This beam carries the right end of a pressing gantry's bridge across a conveyor. Datum: its middle line on the steel base plate, halfway along the cell's depth; x outward, y rearward, z up.

- Base plate: 8 mm dowels, 15 proud, at x 0, y -416 and 289; M10 screws from below at x ±36, y -416, -326, 199, 289. Motor cables rise at (0, 244) and leave outward.
- Conveyor: passes at y -72 to 160, its load up to z 183.
- Between the legs, an M12 screw at (50, -190) holds the base plate down: washer 24 wide, head up to z 14.5. It is driven from above once the beam is on.
- On top, centred on y -46: size 15 rail, 710 long, x -42, z 290, M4 at 60; magnet track 74 x 704, x 9, z 286, M4 at x -24 and 42, pitch 160; glued scale 8 wide, x 54, but centred on y -76.
- Stops: end faces y -440 and 316, M6 at x -16 and 6, z 274.
- Cable tray: face x 65, M4 at z 228, y -240, -60, 120.

Loads: 1 kN upward from the bridge, 480 N along y, 2 kN if the bridge runs into a stop. Temperature varies by 10 K. 25 a year.

The rail needs one stiff, true seat, so I mill beam and legs in one piece from thick 6061 plate. A weldment would need stress relief and the same milling afterwards.

The opening is 196 high, 13 above the load. That leaves a beam 130 wide and 90 deep. Under 1 kN in the middle of the 615 between leg centres it bends 0.009 mm. The opening's upper corners are sloped and rounded.

The rail lies on a pad 4 high against a shoulder that stands 3 above it and sets its line. The track lies 4 lower, on the main face.

The front dowel has a round hole, the rear one a slot along y. Over 705 mm, aluminium on steel shifts 0.08 mm in 10 K, and the slot takes it. Both are 18 deep for dowels 15 proud.

Each leg has a 25 bore from below into a rounded window, 52 x 50; the cables leave through the rear one. The outside edges have 6 mm chamfers. Anodised, with the fits masked.

The model, in CadQuery:

```python
"""Portal right."""

import cadquery as cq

PITCH = {4: 0.7, 6: 1, 10: 1.5}
TAP_DRILL = {4: 3.3, 6: 5, 10: 8.5}
LEAD_IN = 0.3
DOWEL_ROOM = (4, 0.02)  # along and across a slot for an ISO 2338 m6 dowel
DOWEL_DEPTH = 18  # in the feet
PORTAL_W = 130
PORTAL_Y = (-440, 316)
PORTAL_H = 286
PORTAL_EDGE = 6
PORTAL_GAP, PORTAL_CLEAR, PORTAL_GUSSET = (-302, 172), 196, 28
LEGS = ((PORTAL_Y[0] + PORTAL_GAP[0]) / 2, (PORTAL_Y[1] + PORTAL_GAP[1]) / 2)
LEG_BOLTS = [(x, y + dy) for y in LEGS for x in (-36, 36) for dy in (-45, 45)]
LEG_DOWELS = [(0, LEGS[0] - 45, 0), (0, LEGS[1] + 45, 0)]
LEG_WINDOW, LEG_WINDOW_Z, LEG_BORE = 26, (34, 84), 25
Y_MIDDLE = -46
Y_RAIL_X = -42
Y_RAIL_PAD = 4
Y_GUIDE = (15, 15, 34, 61, 28, 4.3)
TRACK_X = 9
Y_BUFFER_X = -5
TRAY_SCREWS = [(228, y) for y in (-240, -60, 120)]


def tap(m, holes, depth):
    """A blind thread, drilled three pitches deeper."""
    core = holes.circle(TAP_DRILL[m] / 2).extrude(depth + 3 * PITCH[m])
    return core.union(holes.circle(m / 2).extrude(depth))


def seat(d, point, depth):
    """A fitting bore with its lead-in."""
    bore = cq.Workplane("XY", origin=point).circle(d / 2).extrude(depth)
    return bore.union(cq.Workplane(obj=cq.Solid.makeCone(d / 2 + LEAD_IN, d / 2, LEAD_IN, cq.Vector(*point))))


def dowel_slot(d, point, depth):
    """A slot with its lead-in, in line with a pair of dowels: the second dowel sets only the direction."""
    length, width = (d + room for room in DOWEL_ROOM)
    flanks = cq.Workplane("XY", origin=point).slot2D(length, width, 90).extrude(depth)
    mouth = (
        cq.Workplane("XY", origin=point)
        .slot2D(length + 2 * LEAD_IN, width + 2 * LEAD_IN, 90)
        .extrude(LEAD_IN, taper=45)
    )
    return flanks.union(mouth)


def make_portal_right():
    half, (y0, y1), (g0, g1) = PORTAL_W / 2, PORTAL_Y, PORTAL_GAP
    pad, shoulder = PORTAL_H + Y_RAIL_PAD, Y_RAIL_X - Y_GUIDE[0] / 2
    haunch = PORTAL_CLEAR - PORTAL_GUSSET

    portal = (
        cq.Workplane("YZ", origin=(-half, 0, 0))
        .polyline([
            (y0, 0), (g0, 0), (g0, haunch), (g0 + PORTAL_GUSSET, PORTAL_CLEAR),
            (g1 - PORTAL_GUSSET, PORTAL_CLEAR), (g1, haunch), (g1, 0), (y1, 0),
            (y1, PORTAL_H), (y0, PORTAL_H),
        ])
        .close()
        .extrude(PORTAL_W)
        .edges("|X")
        .edges(cq.selectors.BoxSelector((-half, g0 - 1, haunch - 1), (half, g1 + 1, PORTAL_CLEAR + 1)))
        .fillet(14)
        .faces("<X or >X")
        .edges(">Z or <Y or >Y")
        .chamfer(PORTAL_EDGE)
    )

    # rail pad and its shoulder
    rail_pad = (
        cq.Workplane("XZ", origin=(0, y1, 0))
        .polyline([
            (shoulder - 6.5, PORTAL_H), (shoulder + Y_GUIDE[0], PORTAL_H), (shoulder + Y_GUIDE[0], pad),
            (shoulder, pad), (shoulder, pad + 3), (shoulder - 6.5, pad + 3),
        ])
        .close()
        .extrude(y1 - y0)
    )
    portal = portal.union(rail_pad)

    # legs
    windows = (
        cq.Workplane("YZ", origin=(-half, 0, 0))
        .pushPoints([(y, sum(LEG_WINDOW_Z) / 2) for y in LEGS])
        .rect(2 * LEG_WINDOW, LEG_WINDOW_Z[1] - LEG_WINDOW_Z[0])
        .extrude(PORTAL_W)
        .edges("|X")
        .fillet(14)
    )
    bores = (
        cq.Workplane("XY")
        .pushPoints([(0, y) for y in LEGS])
        .circle(LEG_BORE / 2)
        .extrude(LEG_WINDOW_Z[0] + 5)
    )
    portal = (
        portal.cut(windows)
        .cut(bores)
        .cut(tap(10, cq.Workplane("XY").pushPoints(LEG_BOLTS), 24))
        .cut(seat(8, LEG_DOWELS[0], DOWEL_DEPTH))
        .cut(dowel_slot(8, LEG_DOWELS[1], DOWEL_DEPTH))
    )

    # threads for the rail, the track, the stops and the tray
    rail = cq.Workplane("YX", origin=(Y_RAIL_X, Y_MIDDLE, pad)).rarray(60, 1, 12, 1)
    track = cq.Workplane("YX", origin=(TRACK_X, Y_MIDDLE, PORTAL_H)).rarray(160, 66, 5, 2)
    front_stop = cq.Workplane("ZX", origin=(Y_BUFFER_X, y0, PORTAL_H - 12)).rarray(1, 22, 1, 2)
    back_stop = cq.Workplane("XZ", origin=(Y_BUFFER_X, y1, PORTAL_H - 12)).rarray(22, 1, 2, 1)
    tray = cq.Workplane("ZY", origin=(half, 0, 0)).pushPoints(TRAY_SCREWS)
    return (
        portal.cut(tap(4, rail, 12))
        .cut(tap(4, track, 9))
        .cut(tap(6, front_stop, 14))
        .cut(tap(6, back_stop, 14))
        .cut(tap(4, tray, 10))
    )


result = make_portal_right()
```
